- Seals one of twelve low-voltage terminals where it passes up through the insulating board on top of an oil-filled transformer.
- Datum: the middle of the terminal's flange, which is drawn up against the board's flat underside. The flange is 88.9 × 262 mm.
- A raised land in its middle, 40 × 226 mm with 6 mm corners, meets the board and leaves a gap of 3.2 mm round it.
- Six M8 bolts cross the gap at ±33 mm across the flange, and at 0 and ±105 mm along it. Their holes in the board are open to the air above.
- Oil stands round the flange's outer edge, at up to 55 kPa and 85 °C.
- The next flange is 6 mm away.
- Yearly need: 720.

Oil comes from the flange's outer edge and must reach neither the terminal's slot nor the bolt holes. So the gasket covers the whole flange round the land, 88.9 × 262 mm, and the bolts pass through it.

It is nitrile rubber, which stands hot mineral oil. The sheet is 4 mm thick and the land stops the flange at 3.2 mm, so the squeeze is 0.8/4 = 20% however hard the bolts are drawn.

The opening is 42 × 228 mm, 1 mm larger than the land on every side. Rubber caught on the land would hold the flange off the board.

Six 9 mm holes clear the bolts. Outside them 44.45 − 33 − 4.5 = 7 mm of rubber is left against the oil, the narrowest part of the seal.

At 720 a year a steel-rule die pays for itself, and it cuts outline, opening and holes in one stroke.

CAD program (build123d, mm):

```python
"""Bar gasket."""

from build123d import *

SEAL = 4
SEAT_PLAY = 2  # the opening is so much wider and longer than the land that sets the squeeze
CLEAR = {3: 3.4, 4: 4.5, 5: 5.5, 6: 6.6, 8: 9, 10: 11, 12: 13.5, 16: 18, 20: 22}
GLAND_BOLT_X = 33
GLAND_BOLT_PITCH = 105
BAR_FLANGE = (88.9, 262)
BAR_LAND = (40, 226)


def drill(places, d, depth):
    """Holes in the part being built, each going in against the z of its place."""
    with Locations(*places):
        Cylinder(d / 2, depth, align=(Align.CENTER, Align.CENTER, Align.MAX), mode=Mode.SUBTRACT)


def at_height(points, z):
    return [(x, y, z) for x, y in points]


GLAND_HOLES = [(side * GLAND_BOLT_X, k * GLAND_BOLT_PITCH) for side in (-1, 1) for k in (-1, 0, 1)]

with BuildPart() as part:
    with BuildSketch():
        RectangleRounded(*BAR_FLANGE, 6)
        RectangleRounded(BAR_LAND[0] + SEAT_PLAY, BAR_LAND[1] + SEAT_PLAY, 6, mode=Mode.SUBTRACT)
    extrude(amount=SEAL)
    drill(at_height(GLAND_HOLES, SEAL), CLEAR[8], SEAL)

result = part.part
```
